A bar stool's cushion needs its soft filling, between a stiff panel and a 1 mm cover.

Datum: swivel axis; heights above the seat board.
- Panel: top at 12 mm, upper edge rounded 5 mm. It is 342 mm deep, from 187 in front of the axis to 155 behind, and 371 wide at the front, 335 at the rear, with corner radii of 32 and 72. Its rim starts at 3.5 mm height, where the cover turns under.
- Arm posts: inner faces 183 mm from the centre line, from 58 to 106 mm behind the axis.
- Back slats: front faces 165 mm behind the axis.
- The finished seat top must lie 32 to 82 mm above the board.
- The panel has four 6 mm air holes.
- Load: a sitter of 1,100 N, many times a day.
- The panel's hard edge must not be felt through the cover.
- Yearly need: 500.

Polyurethane foam is moulded to shape here, because the pad is domed above and hollow below, which is slow to cut by hand 500 times a year. The mould opens upward, and its lid carries the panel's shape.

The foam is about 39 mm thick in the middle, which puts the covered seat top near 52 mm above the board. It should give by about half its thickness under a sitter; this is to be tested.

The dome falls away to the sides in an elliptical curve, and its corners grow rounder toward the top, so the cover can be drawn over with few pleats. Around the panel the foam turns down as a 7 mm rim, which hides the hard edge. The rim ends level with the panel's, at 3.5 mm, and has a 3 mm rounded lower edge for the cover to turn under.

With its cover on, the pad clears the posts and slats by about 2 mm.

The model, in FreeCAD:

```python
"""Foam."""

from math import cos, radians, sin, tan

import FreeCAD as App
import Part
from FreeCAD import Vector

PAD_FRONT, PAD_REAR = (194, -195), (175, 163)  # its corners, before rounding
PAD_FRONT_R, PAD_REAR_R, PAD_EDGE_R = 40, 80, 4
CROWN, CROWN_R = 40, 165  # an elliptical rise above the panel, toward which the corners grow rounder
PANEL_T, PANEL_R, WRAP = 12, 5, 7  # the foam wraps the panel's rounded edge
COVER_T = 1
PLEAT_LAYERS = 3
STAPLE_T = 0.5
REBATE = PLEAT_LAYERS * COVER_T + STAPLE_T


def rounded_plan(front, rear, front_r, rear_r, inset):
    corners = [Vector(x, y, 0) for x, y in (front, rear, (-rear[0], rear[1]), (-front[0], front[1]))]
    arcs = []
    for i, r in enumerate((front_r, rear_r, rear_r, front_r)):
        corner = corners[i]
        back = (corners[i - 1] - corner).normalize()
        ahead = (corners[(i + 1) % 4] - corner).normalize()
        half_angle = back.getAngle(ahead) / 2
        centre = corner + (back + ahead).normalize() * (r / sin(half_angle))
        reach = r / tan(half_angle)  # from the corner to where the arc touches its sides
        toward = (corner + back * reach, corner, corner + ahead * reach)
        arcs.append(Part.Arc(*[centre + (p - centre).normalize() * (r - inset) for p in toward]))
    edges = []
    for arc, following in zip(arcs, arcs[1:] + arcs[:1]):
        edges.append(arc.toShape())
        edges.append(Part.LineSegment(arc.EndPoint, following.StartPoint).toShape())
    return Part.Wire(edges)


def pad_plan(inset, rounder=0):
    front_r, rear_r = (r + (CROWN_R - r) * rounder for r in (PAD_FRONT_R, PAD_REAR_R))
    return rounded_plan(PAD_FRONT, PAD_REAR, front_r, rear_r, inset)


def slab(inset, bottom):
    """The pad's plan, from the height bottom up to the panel's top."""
    plan = pad_plan(inset)
    plan.translate(Vector(0, 0, bottom))
    return Part.Face(plan).extrude(Vector(0, 0, PANEL_T - bottom))


def dome(inset):
    """The crowned shape above the panel, so far under the cover's outside."""
    half = PAD_REAR[0]
    sections = []
    for angle in map(radians, range(0, 90, 6)):
        normal = Vector(CROWN * cos(angle), half * sin(angle), 0).normalize()
        at = Vector(half * cos(angle), CROWN * sin(angle), 0) - normal * inset
        section = pad_plan(inset, sin(angle) ** 2)
        section.scale(at.x / (half - inset))
        section.translate(Vector(0, 0, PANEL_T + at.y))
        sections.append(section)
    return Part.makeLoft(sections, True, False, False, 8)


def pad(inset, bottom, edge_r):
    """The whole cushion, from the height bottom up."""
    base = slab(inset, bottom)
    edges = [e for e in base.Edges if e.CenterOfMass.z < bottom + 0.01]
    return base.makeFillet(edge_r, edges).fuse(dome(inset))


def panel_room():
    """What the foam lies on and wraps."""
    room = slab(COVER_T + WRAP, REBATE)
    edges = [e for e in room.Edges if e.CenterOfMass.z > PANEL_T - 0.01]
    return room.makeFillet(PANEL_R, edges)


result = pad(COVER_T, REBATE, PAD_EDGE_R - COVER_T).cut(panel_room())
Part.show(result)
```
